The rear wheels of a robotic lawn mower drive and steer it on wet grass and slopes. This part is the tread of one wheel; 60,000 are needed a year.

Datum: the wheel's axis, and the rim's outer side face as z = 0, inward negative.

- The rim is moulded in PP-GF30. It is 49 mm wide, with a radius of 92.0 mm at its inner edge and 91.6 mm at z = 0.
- The axle runs 105 mm above the ground.
- Nothing may reach beyond 115 mm radius, nor stand out past z = 0.
- Drive torque peaks at 4.5 N m; the wheel carries up to 45 N.
- It must not creep round the rim.
- It must bite in soft turf in both directions, and shed clippings.
- Sun, rain and soil, all season.

Grip on turf comes from lugs that dig in, so the tread is a thin band, about 3 mm thick, with lugs 10 mm high that reach the 105 mm radius. TPE is moulded straight onto the polypropylene rim, to which a matching grade bonds. This saves a glue step and stops the tyre creeping.

There are two rows of 18 lugs, half a pitch apart. A new lug meets the ground every 10°, or 18 mm of travel, which keeps the ride even.

Each lug is 8 mm thick at its root and 6 mm at its tip. The peak torque is 4.5 / 0.105 = 43 N at the tread. If one lug takes all of it at its tip, the root sees about 43 x 10 / 210 = 2 MPa.

The mould parts between the rows. The lugs fall away slightly from there to both sides, so each half draws off. The symmetrical lugs pull equally forward and back.

CAD program (build123d, mm):

```python
"""Tyre. Two rows of lugs, half a pitch apart, on a thin band."""

import math
from build123d import *

DRAFT = 1
WHEEL_R = 105
WHEEL_W = 50
TYRE_R = 95
RIM_R = 92
LUGS = 18
LUG_FIRST = 14.5
LUG_ROOT = 8
LUG_TIP = 6
CHASSIS = [(108, -404, 26), (108, -338, 8), (94, -316, 8), (94, -112, 12), (132, -72, 10), (132, 52, 6), (108, 64, 6), (108, 98, 12)]
GROOVE_W = 3.8
X, Y, Z = Vector(1, 0, 0), Vector(0, 1, 0), Vector(0, 0, 1)
CUT = Mode.SUBTRACT


def tan(degrees):
    return math.tan(math.radians(degrees))


def both(half):
    """The left half's corners or places, and their mirror images."""
    return [*half, *((-p[0], *p[1:]) for p in reversed(half))]


def level(plan, z):
    return [(x, y, z, blend) for x, y, blend in plan]


def outline(corners):
    """A closed wire through corners (point, blend); each is rounded by an arc that starts the blend's length before it."""
    arcs = []
    for k, (p, blend) in enumerate(corners):
        a, b = corners[k - 1][0] - p, corners[(k + 1) % len(corners)][0] - p
        blend = min(blend, 0.48 * a.length, 0.48 * b.length)
        arcs.append((p + a.normalized() * blend, p, p + b.normalized() * blend))
    edges = []
    for k, (a, p, b) in enumerate(arcs):
        edges += [Edge.make_tangent_arc(a, p - a, b), Edge.make_line(b, arcs[(k + 1) % len(arcs)][0])]
    return Wire(edges)


def area_normal(points):
    return sum((a.cross(b) for a, b in zip(points, points[1:] + points[:1])), Vector()).normalized()


def meeting(normals):
    """The shortest move that takes a corner one unit along the normal of each face that meets there."""
    a, b, c = (sum((n * n.dot(axis) for n in normals), axis * 1e-4) for axis in (X, Y, Z))
    total = sum(normals, Vector())
    return Vector(total.dot(b.cross(c)), total.dot(c.cross(a)), total.dot(a.cross(b))) / a.dot(b.cross(c))


def inset(rings, wall, ends=True):
    """The rings of a lofted body, moved inward so that every face lies wall behind the old one."""
    grid = [[Vector(*p[:3]) for p in ring] for ring in rings]
    hand = math.copysign(1, area_normal(grid[0]).dot(grid[1][0] - grid[0][0]))
    out = []
    for i, ring in enumerate(grid):
        out.append([])
        for j, p in enumerate(ring):
            along = [p - ring[j - 1], ring[(j + 1) % len(ring)] - p]
            across = [(grid[k][j] - p) * (k - i) for k in (i - 1, i + 1) if 0 <= k < len(grid)]
            normals = [a.cross(b).normalized() * hand for a in along for b in across]
            move = meeting(normals) * -wall
            if len(across) == 1:
                cap = area_normal(ring) * hand * (1 if i == 0 else -1)
                move += across[0] * ((wall * ends - move.dot(cap)) / across[0].dot(cap))
            out[-1].append((p + move, max(rings[i][j][3] + move.dot(along[0].normalized()), 0.5)))
    return out


def lofted(rings, wall=0, ruled=True):
    """A solid through rings of corners (x, y, z, blend); with wall, the room inside it."""
    return Solid.make_loft([outline(ring) for ring in inset(rings, wall)], ruled)


def grown(plan, by):
    """A plan (x, y, blend), larger all round."""
    return [(p.X, p.Y, blend) for p, blend in inset([level(plan, 0), level(plan, 1)], -by, False)[0]]


def prism(plan, z0, z1, draft=DRAFT, on=Plane.XY):
    """A plan (x, y, blend) at z0, drawn to z1; it narrows on the way by the draft."""
    first, last = ([(Vector(x, y, z), r) for x, y, r in ring] for ring, z in ((plan, z0), (grown(plan, -abs(z1 - z0) * tan(draft)), z1)))
    if draft:
        return on * Solid.make_loft([outline(first), outline(last)], True)
    return on * Solid.extrude(Face(outline(first)), (0, 0, z1 - z0))


def peg(at, d, length, way=Z, draft=0.5):
    """A pin, boss or hole of diameter d at its root; it narrows along its way by the draft."""
    way = Vector(way) * math.copysign(1, length)
    root = Plane(at, z_dir=way)
    if draft:
        return Solid.make_cone(d / 2, d / 2 - abs(length) * tan(draft), abs(length), root)
    return Solid.make_cylinder(d / 2, abs(length), root)


def around(solid, count, first=0):
    return [solid.rotate(Axis.Z, first + 360 * k / count) for k in range(count)]


RIM_BACK = 1 - WHEEL_W


def rim_body():
    return peg((0, 0, RIM_BACK), 2 * RIM_R, -RIM_BACK)


def rim_plan(by):
    return grown(both(CHASSIS), by)


def lug(x, y, radius, z0, z1):
    """Not part of the tyre: a screw lug on the mower's chassis. The tyre's own lug(end), further down, replaces it."""
    centre = Vector(x, y, 0)
    foot = outline([(Vector(a, b, 0), r) for a, b, r in rim_plan(GROOVE_W + 1)]).closest_points(centre)[0]
    way = (centre - foot).normalized()
    side, tip = way.cross(Z) * radius, centre + way * radius
    return prism([(p.X, p.Y, r) for p, r in ((foot + side, 0.6), (tip + side, radius), (tip - side, radius), (foot - side, 0.6))], z0, z1)


mid = -WHEEL_W / 2

def lug(end):
    section = lambda z, top, thin: [(r, s * (w - thin) / 2, z, 0.8) for r, s, w in ((TYRE_R - 2, -1, LUG_ROOT), (top, -1, LUG_TIP), (top, 1, LUG_TIP), (TYRE_R - 2, 1, LUG_ROOT))]
    return lofted([section(mid, WHEEL_R, 0), section(end, WHEEL_R - 0.5, 0.6)])

with BuildPart() as tyre:
    with BuildSketch(Plane.XZ):
        Polygon((RIM_R - 2, RIM_BACK), (TYRE_R - 0.6, RIM_BACK), (TYRE_R, mid), (TYRE_R - 0.6, -2.5), (TYRE_R - 2.2, 0), (RIM_R - 2, 0), align=None)
    revolve(axis=Axis.Z)
    add(around(lug(-1), LUGS, LUG_FIRST) + around(lug(RIM_BACK + 1), LUGS, LUG_FIRST + 180 / LUGS))
    add(rim_body(), mode=CUT)

result = tyre.part
```
